A carriage carries its motor along, and the motor's cables follow in a chain at its side. This part holds the chain's moving end. Datum: the carriage's underside, midway between its guide blocks, for x and z; y outward from its side face.

The side face has two M4 threads at x 120 and 134, z 20. The chain's end must rest on a surface at z 88.5, held by M4 screws at x 154, y 21 and 31. Behind it sits a cable clamp, with M3 screws at x 169, y 15.5 and 36.5.

Fitters need the adjusting screws in the side face, at x 91 to 115, z 4. A hex key must also pass inward at x 114.5, z 76.5. Past the carriage's end at x 140, stay above z 24 from x 164 on. People will grab it: allow 150 N outward at the top.

A grab of 150 N, 68.5 mm above the screws, bends the arm with 10.3 N m. In 4 mm steel the section through the two screw holes is about 33 mm wide net, which gives roughly 120 MPa, half of what S235 yields at. One plate, laser cut and bent once, is therefore enough.

The leg starts at z 10, above the adjusting screws. It then slants outward past the carriage's end and is only 28 mm wide from x 147 at the top, so the hex key's path stays open. Its lower edge slants too and clears what lies beyond the end.

The top is bent out into a shelf, 28 mm wide and reaching 43 mm from the carriage. All four threads are tapped straight into its 4 mm, so no nuts are needed in a tight place. Zinc plating guards it against rust.

CAD program (FreeCAD, mm):

```python
"""Cable arm. Its leg lies on y = 0, the side of the carriage; its shelf stands two of the chain's bend radii over the surface that carries the chain's fixed end."""

import math

import FreeCAD as App
import Part
from FreeCAD import Vector

CLEAR = {2: 2.4, 3: 3.4, 4: 4.5, 5: 5.5, 6: 6.6}
SEAT_Z = 22.5
BLOCK_H = 24
CARRIAGE_W = 132
PAD_Z = SEAT_Z + BLOCK_H
CABLE_D = 6.5
CABLE_Y = 92
CHAIN_HOLES = 10
LOOP_R = 10 * CABLE_D
SADDLE_HOLES = 21
ANCHOR_L, ANCHOR_Y, ANCHOR_CHAIN_X, ANCHOR_SADDLE_X = 28, 109, 7, 22
PANEL_T = 4
PANEL_R = 3
PANEL_FOOT_Z = 1
TAB_Z = PANEL_FOOT_Z + PANEL_T
ARM_X0, ARM_FOOT_L, ARM_FOOT_Z, ARM_HOLES_X, ARM_HOLE_Z, ARM_SHELF_X = 112, 32, 10, (120, 134), 20, 147
ARM_HEEL_Z, ARM_KNEE_Z, ARM_NECK_Z = 28, 42, 70
ARM_H, ARM_W = TAB_Z + 2 * LOOP_R - PAD_Z, ANCHOR_Y - CARRIAGE_W / 2


def outline(corners):
    """A face through corners (u, v) or (u, v, radius)."""
    points = [Vector(c[0], c[1], 0) for c in corners]
    runs = []
    for i, (u, v, *radius) in enumerate(corners):
        p = points[i]
        if not radius:
            runs.append([p])
            continue
        r = radius[0]
        back = (points[i - 1] - p).normalize()
        ahead = (points[(i + 1) % len(points)] - p).normalize()
        half = back.getAngle(ahead) / 2
        inward = (back + ahead).normalize()
        setback = r / math.tan(half)
        runs.append([p + back * setback, p + inward * (r / math.sin(half) - r), p + ahead * setback])
    edges = []
    for i, run in enumerate(runs):
        edges.append(Part.LineSegment(runs[i - 1][-1], run[0]).toShape())
        if len(run) == 3:
            edges.append(Part.Arc(*run).toShape())
    return Part.Face(Part.Wire(edges))


def angle_section(leg, flange, t):
    """Sheet bent through 90 degrees on a radius of its thickness, with its outer corner at the origin: the leg runs along -u, the flange along +v."""
    return outline([(-leg, 0), (0, 0, 2 * t), (0, flange), (-t, flange), (-t, t, t), (-leg, t)])


SADDLE_SCREWS_Y = [CABLE_Y + side * SADDLE_HOLES / 2 for side in (-1, 1)]


def anchor_threads(x, y):
    """(x, y, d) of the threads for the chain's end and the saddle, on a shelf that starts at x, for a piece whose origin lies at y."""
    return ([(x + ANCHOR_CHAIN_X, CABLE_Y + side * CHAIN_HOLES / 2 - y, 4) for side in (-1, 1)]
            + [(x + ANCHOR_SADDLE_X, screw_y - y, 3) for screw_y in SADDLE_SCREWS_Y])


def arm_side(top=ARM_H):
    """The cable arm seen from the side (x, z), up to top."""
    end = ARM_SHELF_X + ANCHOR_L
    return [(ARM_X0, ARM_FOOT_Z, PANEL_R), (ARM_X0 + ARM_FOOT_L, ARM_FOOT_Z, PANEL_R), (end, ARM_KNEE_Z, PANEL_R), (end, top),
            (ARM_SHELF_X, top), (ARM_SHELF_X, ARM_NECK_Z, PANEL_R), (ARM_X0, ARM_HEEL_Z, PANEL_R)]


section = angle_section(ARM_H, ARM_W, PANEL_T)
section.Placement = App.Placement(Vector(ARM_X0, 0, ARM_H),
                                  App.Rotation(Vector(0, 0, 1), Vector(0, 1, 0), Vector(-1, 0, 0), "XYZ"))
arm = section.extrude(Vector(ARM_SHELF_X + ANCHOR_L - ARM_X0, 0, 0))

side_face = outline(arm_side())
side_face.Placement = App.Placement(Vector(0, -ARM_W, 0), App.Rotation(Vector(1, 0, 0), 90))
arm = arm.common(side_face.extrude(Vector(0, 3 * ARM_W, 0))).removeSplitter()

shelf_corners = [e for e in arm.Edges
                 if abs(e.CenterOfMass.y - ARM_W) < 0.01 and e.BoundBox.ZLength > PANEL_T / 2]
arm = arm.makeFillet(PANEL_R, shelf_corners)

holes = [Part.makeCylinder(CLEAR[4] / 2, PANEL_T, Vector(x, 0, ARM_HOLE_Z), Vector(0, 1, 0)) for x in ARM_HOLES_X]
for x, y, d in anchor_threads(ARM_SHELF_X, CARRIAGE_W / 2):
    holes.append(Part.makeCylinder(d / 2, PANEL_T, Vector(x, y, ARM_H - PANEL_T)))

result = arm.cut(holes)
Part.show(result)
```
